- Job: one half of the bearing in which a small helicopter's swashplate tilts on a fixed ball. One half sits above the ball's equator, one below.
- Datum: the ball's centre.
- Ball: aluminium, 11 mm across, cut flat 3.5 mm above the centre. An 8 mm neck joins it from below.
- Housing: a 13 mm reamed bore in aluminium, open at the top, 4.4 mm deep. It ends on a ledge 2.2 mm below the centre; the ledge's opening is 11.5 mm.
- Motion: 12 degrees of tilt in any direction, constantly, without slack that the controls would feel.
- Load: up to 55 N along the mast, when both servos stall.
- Dry outdoor use, with no regular oiling.
- Two needed a year.

The half must slide on aluminium without regular oil and keep its size, so I turn it from phenolic laminate. The seat and the outside are cut in one chucking, which keeps them concentric.

The seat is 0.03 mm larger in radius than the ball. The outside is 12.96 mm, which leaves 0.02 mm all round for glue in the 13 mm bore. Each half is 2.2 mm long, so two fill the bore and meet at the equator; that is also how they get over the ball.

The edge of the seat lies 23 degrees from the equator. At 12 degrees of tilt it reaches 35 degrees, still short of the ball's flat at 40 and the neck at 43.

The spherical band presents π × (5.53² − 5.07²) = 15 mm² to an axial push, so 55 N gives 3.6 MPa. A 0.2 mm chamfer leads it into the bore.

Both halves are glued in with epoxy, round the ball, because a light press wouldn't hold the upper one. When the servos pull the swashplate down, the ball pushes that half toward the bore's open top. An interference of 0.03 mm would give about 2.8 MPa on 73 mm², which at a friction of 0.15 grips with some 30 N, and with 12 N if the bore is reamed 0.018 mm large; the load is 55 N. On 73 mm² of glue, 55 N is only 0.75 MPa. The bore is degreased and the ball waxed, so that the glue holds on the one and not on the other.

The model, in build123d:

```python
"""Swash socket."""

from build123d import *

STALK_BALL_D = 11
SOCKET_D = 13
SOCKET_L = 2.2
SOCKET_PLAY = 0.03
CUT = Mode.SUBTRACT
LEAD_IN = 0.3
BOND = 0.04  # play for the glue in the housing's bore


def polygon(points):
    """A face through the points, whichever way round they run."""
    area = sum(a[0] * b[1] - a[1] * b[0] for a, b in zip(points, [*points[1:], points[0]]))
    return Polygon(*(points if area > 0 else points[::-1]), align=None)


def turned(profile):
    """A solid of revolution about z from (diameter, z) corners."""
    with BuildPart() as part:
        with BuildSketch(Plane.XZ):
            polygon([(d / 2, z) for d, z in profile])
        revolve(axis=Axis.Z)
    return part.part


def sleeve(bore, d, length, edge=LEAD_IN):
    return [(bore, 0), (d - 2 * edge, 0), (d, edge), (d, length - edge), (d - 2 * edge, length), (bore, length)]


SOCKET = sleeve(0, SOCKET_D - BOND, SOCKET_L, 0.2)

with BuildPart() as part:
    add(turned(SOCKET))
    Sphere(STALK_BALL_D / 2 + SOCKET_PLAY, mode=CUT)

result = part.part
```
